First gear stage of a battery toy's walking drive, on the shaft of a small brushed motor. All heights are measured down from the motor's mounting face.

- Shaft: 2 mm, knurled, ending at 9 mm. The motor's boss ends at 1.6 mm.
- Mating wheel: nylon, module 0.5, 20 straight teeth, 20° pressure angle, 2.4 mm wide. Its axis lies at 11 mm, 7.55 mm from the shaft's axis.
- One turn of the motor moves the wheel by one tooth.
- The wheel must not be able to drive the motor back: the toy has no brake.
- Nothing may reach below 15.5 mm, where another gear turns.
- Motor: 9,400 rpm free, 2.7 mN m stalled, both directions.
- Greased, indoors, 100,000 a year, no separate fastener.

A 20:1 stage that can't be driven backwards asks for a single-start thread with a small lead angle. At module 0.5 the lead is 1.57 mm; on a pitch diameter of 5 mm that is 5.7°. Friction alone holds that from a coefficient of 0.094 up (0.1 × cos 20°). Greased acetal on nylon can lie below it, and then the drag of the motor's brushes must hold the rest. That is still open: before release, a greased and run-in drive must stand still under the toy's weight with the motor off, in both directions.

I choose acetal, since it slides well on the nylon wheel. Moulding suits the volume, and cutting each thread would not. Two halves that part along the axis would catch on the thread: beside the parting line the 20° of the flanks doesn't help, and the helix undercuts them by up to 0.04 mm. So three slides close round the thread; at their edges the flanks still have over 3° of draft. The mould opens in the direction of the axis, and a core pin forms the bore.

The thread is 6 mm over its tips and 3.75 at its root. The bore of 1.96 mm presses on the shaft and leaves a wall of 0.9 mm under the thread. The worm is 12.5 mm long, so it reaches past the wheel's axis and still has 6.6 mm of grip on the knurl. Its lower 3 mm are solid.

CAD program (build123d, mm):

```python
"""Worm about z, its bore open upward, to the motor. z = 0 is its lower end, 14.9 below the motor's mounting face."""

import math
from build123d import *

PRESS = 0.04  # interference of a plastic hub on a shaft; a knurl's crests add 0.16, and are not drawn
MODULE = 0.5
PRESSURE_ANGLE = 20
WORM_D = 5
WORM_L = 12.5
WORM_BORE_Z = 3
MOTOR_SHAFT_D = 2


def point(axis, along, u, v):
    """The point at that place along the axis; u and v are the other two coordinates, in the order x, y, z."""
    place = [u, v]
    place.insert("XYZ".index(axis), along)
    return Vector(*place)


def slope(degrees):
    return math.tan(math.radians(degrees))


def turned(profile, axis, at=(0, 0), side=0):
    """The profile (radius, place along the axis) revolved about the axis through at; with side, only the half toward -y or +y."""
    radial = Vector(0, 0, 1) if axis == "X" else Vector(1, 0, 0)
    way = point(axis, 1, 0, 0)
    face = Face(Wire.make_polygon([point(axis, along, *at) + radial * r for r, along in profile]))
    return Solid.revolve(face, 180 if side else 360, Axis(point(axis, 0, *at), way * (way.cross(radial).Y * side or 1)))


def pin(axis, at, start, end, d, draft=0, lead=0):
    """A round pin or hole of diameter d at start, which narrows toward end by the draft; lead chamfers that end."""
    tip = d / 2 - abs(end - start) * slope(draft)
    nose = [(tip, end - math.copysign(lead, end - start)), (tip - lead, end)] if lead else [(tip, end)]
    return turned([(0, start), (d / 2, start), *nose, (0, end)], axis, at)


lead, tip, root = math.pi * MODULE, WORM_D / 2 + MODULE, WORM_D / 2 - 1.25 * MODULE
gap = lambda r: lead / 4 + (r - WORM_D / 2) * slope(PRESSURE_ANGLE)
section = Face(Wire.make_polygon([(root, 0, -gap(root)), (tip + 0.2, 0, -gap(tip + 0.2)), (tip + 0.2, 0, gap(tip + 0.2)), (root, 0, gap(root))]))
groove = Solid.sweep(section, Wire([Edge.make_helix(lead, lead, WORM_D / 2)]), is_frenet=True)
with BuildPart() as worm:
    with Locations(Rot(Z=45)):
        add(pin("Z", (0, 0), 0, WORM_L, 2 * tip))
    for k in range(-1, int(WORM_L / lead) + 2):
        add(Pos(Z=k * lead) * groove, mode=Mode.SUBTRACT)
    add(pin("Z", (0, 0), WORM_BORE_Z, WORM_L + 1, MOTOR_SHAFT_D - PRESS), mode=Mode.SUBTRACT)

result = worm.part
```
